A sweeper's roller brush is a tube that slides onto a driven shaft. At the far end from the drive, a hub centres the tube and comes off by hand when the brush is changed. Distances are in mm, outward from the tube's end face.

- Shaft: steel, 19.05 diameter, running right through.
- Tube: 76 inside, 90 outside. Brush and tube weigh 4.2 kg and turn at 500 rpm; the other end transmits the torque.
- A cover at 22 to 25 has a slot 30 wide for the shaft.
- The bearing's arm, from 47.5 to 57, has a 36 hole.
- The inner ring of the shaft's bearing begins at 59.4 and turns with the shaft. It is to keep the hub from moving outward.
- String and wire wind themselves round such shafts and must not get to the bearing.
- Wet grit; no lubrication. 300 a year.

The hub must still slide off after a season in wet grit. Acetal doesn't rust onto the steel shaft and needs no grease, and since no torque passes here it is strong enough. It is turned in one piece.

A spigot, 75.8 mm across and 25 mm long, centres the tube with 0.1 mm all round. Its 2 mm chamfer finds the way in. The bore is 19.2 mm, an easy fit on the shaft.

The flange, 113 × 8 mm, stops the tube and stands 11.5 mm proud of it all round, as a fence against string.

A slim nose, 26 mm across, runs on through cover and arm with 2 mm and 5 mm to spare on each side. It ends at 59.1 mm, 0.3 mm short of the bearing's ring. The ring thus holds the hub in place, and there is no screw to undo.

The model, in CadQuery:

```python
"""Idler hub."""

import cadquery as cq

THICK = 9.53

ROLLER_LONG = 610
CORE_BORE = 76
CRADLE_IN = 343
CRADLE_OUT = CRADLE_IN + THICK
IDLER_OUT = CRADLE_OUT + THICK
HUB_FLANGE = 8
IDLER_NOSE = IDLER_OUT + 2 - ROLLER_LONG / 2

spigot = cq.Workplane("XY").circle(CORE_BORE / 2 - 0.1).extrude(-25).faces("<Z").edges().chamfer(2)
flange = cq.Workplane("XY").circle(56.5).extrude(HUB_FLANGE).edges("%CIRCLE").chamfer(0.5)
nose = cq.Workplane("XY").circle(13).extrude(IDLER_NOSE).faces(">Z").edges().chamfer(0.6)

result = (
    spigot.union(flange)
    .union(nose)
    .faces(">Z")
    .workplane(origin=(0, 0, IDLER_NOSE))
    .hole(2 * 9.6)
    .edges(cq.selectors.RadiusNthSelector(0))
    .chamfer(0.6)
)
```
